- Job: hold a machine vise down on a T-slot table. One vertical screw pulls this part down, and it presses on the vise and on the table.
- Datum: table top, and the vise's side face.
- Vise: ledge 21 mm above the table, running 8 mm inward from the side face, open above, outer edge chamfered 1 mm.
- Screw: M16, its axis anywhere from 14 to 29 mm out from the side face. The part must adjust to this and stay on the screw when slack.
- Washer: 30 mm across, its underside 30 mm above the table.
- Table: 18 mm slots, 80 mm apart, running along the vise or square to it; the screw stands in one.
- Load: 39 kN screw pull. At least 17.5 kN must reach the ledge at every screw position.
- Room: within 85 mm of the side face. Mass under 0.47 kg.
- Coolant and chips.
- 2,000 a year, in lots of a few hundred; no money for dies or patterns.

The screw pulls between two supports, so this is a lever: a 7 mm lip on the ledge and a 14 mm heel on the table, 69.5 mm apart between their middles. A closed long hole, 17.5 wide, gives 18.5 mm of slide. At its worst end the lip still gets 51% of the pull, 19.8 kN.

The underside between them is raised 10.5 mm, so the table can't take the lip's share, and the mass stays near 0.41 kg. The 40 mm width lets the heel bridge a slot.

Beside the hole, 22.5 × 19.5 mm of steel sees about 485 MPa in bending. That calls for 42CrMo4, quenched and tempered to a yield strength near 1,000.

With no dies, it is milled from 40 mm wide flat bar, whose sides stay as drawn. All steps run straight across, and lip and sole are cut in one set-up to hold their 21 mm. Inside corners have a 1 mm radius, against quench cracks and to clear the ledge's chamfer. Blackening and oil slow the rust.

The model, in CadQuery:

```python
"""Claw, measured from its sole, on the table, and its nose, 7 mm inward of the vise's side face."""

import cadquery as cq

LENGTH = 80
WIDTH = 40
HEIGHT = 30
LIP_LENGTH = 7
LIP_HEIGHT = 21  # the height of the vise's ledge
HEEL_LENGTH = 14
HEEL_HEIGHT = 10.5
BEVEL = 9
EDGE = 1.2
UNDER_EDGE = 0.5
ROOT_R = 1
HOLE_WIDTH = 17.5  # ISO 273 medium clearance for M16
HOLE_EDGE = 0.2
HOLE_FRONT = 20
HOLE_REAR = 37  # the lip always gets half of the screw's force or more
HEEL_FRONT = LENGTH - HEEL_LENGTH
ROOTS = [(LIP_LENGTH, LIP_HEIGHT), (HEEL_FRONT, HEEL_HEIGHT)]
CORNERS = [(0, LIP_HEIGHT), (LIP_LENGTH, HEEL_HEIGHT), (HEEL_FRONT, 0), (LENGTH, 0)]
PROFILE = [
    (0, HEIGHT), CORNERS[0], ROOTS[0], CORNERS[1], ROOTS[1], CORNERS[2], CORNERS[3],
    (LENGTH, HEIGHT - BEVEL), (LENGTH - BEVEL, HEIGHT),
]

side = cq.Workplane("YZ", origin=(-WIDTH / 2, 0, 0))
claw = (
    side.polyline(PROFILE).close().extrude(WIDTH)
    .edges(
        cq.selectors.NearestToPointSelector((0, *ROOTS[0]))
        + cq.selectors.NearestToPointSelector((0, *ROOTS[1]))
    )
    .fillet(ROOT_R)
)

# Chamfers round both sides, along the top of the nose, and across lip, shoulder and heel
claw = (
    claw.faces("|X").edges().chamfer(EDGE)
    .cut(side.pushPoints([(0, HEIGHT)]).polygon(4, 2 * EDGE).extrude(WIDTH, combine=False))
    .cut(side.pushPoints(CORNERS).polygon(4, 2 * UNDER_EDGE).extrude(WIDTH, combine=False))
)

# Long hole for the screw
hole = (
    cq.Workplane("XY", origin=(0, (HOLE_FRONT + HOLE_REAR) / 2, HEIGHT))
    .slot2D(HOLE_REAR - HOLE_FRONT + HOLE_WIDTH, HOLE_WIDTH, 90)
    .extrude(-HEIGHT)
)
claw = (
    claw.cut(hole)
    .edges(
        cq.selectors.BoxSelector(
            (-HOLE_WIDTH / 2 - 1, HOLE_FRONT - HOLE_WIDTH / 2 - 1, HEEL_HEIGHT - 1),
            (HOLE_WIDTH / 2 + 1, HOLE_REAR + HOLE_WIDTH / 2 + 1, HEIGHT + 1),
            boundingbox=True,
        )
    )
    .edges("not |Z")
    .chamfer(HOLE_EDGE)
)

result = claw
```
